The propeller of a drone's motor pulls its shaft upward, and something at the shaft's lower end must pass that pull to the lower bearing. 200 are needed a year.

- Shaft: 10 mm, with an M4 thread in its end. The end is flush with the bearing's lower face.
- Bearing 6900, 10 by 22 by 6 mm. The inner ring turns with the shaft and is 13.8 mm outside; the fixed outer ring starts at 14.4 mm.
- Load: 118 N of thrust and 15 N from a spring washer, both along the shaft.
- Speed: up to 6,300 rpm. It must never touch the fixed ring.
- Damp air, and no maintenance.

A plain disc under an M4 screw does this job. I turn it from 303 stainless bar, which cuts freely and needs no coating in damp air.

The outside diameter is the size that matters. At 13.5 mm it covers nearly all of the inner ring's face. The 4.5 mm bore lets it sit up to 0.25 mm off centre; its rim then reaches a radius of 7.0 mm, still 0.2 mm clear of the fixed ring.

Load is no concern: 133 N on the ring of contact between 10 and 13.5 mm is 2 MPa, and the shear through the 2 mm thickness at the shaft's edge is about the same.

The part in CadQuery (millimetres):

```python
"""Retainer. Passes the thrust to the lower bearing; the wave washer over the upper one takes up the play. Its screw carries no torque."""

import cadquery as cq

M2_5 = 2.5
M3 = 3
M4 = 4
M5 = 5
CLEAR = {2: 2.4, M2_5: 2.9, M3: 3.4, M4: 4.5, M5: 5.5}
RETAINER_D, RETAINER_T = 13.5, 2
outer = RETAINER_D
bore = CLEAR[M4]
length = RETAINER_T

result = cq.Workplane("XY").circle(outer / 2).circle(bore / 2).extrude(length)
```
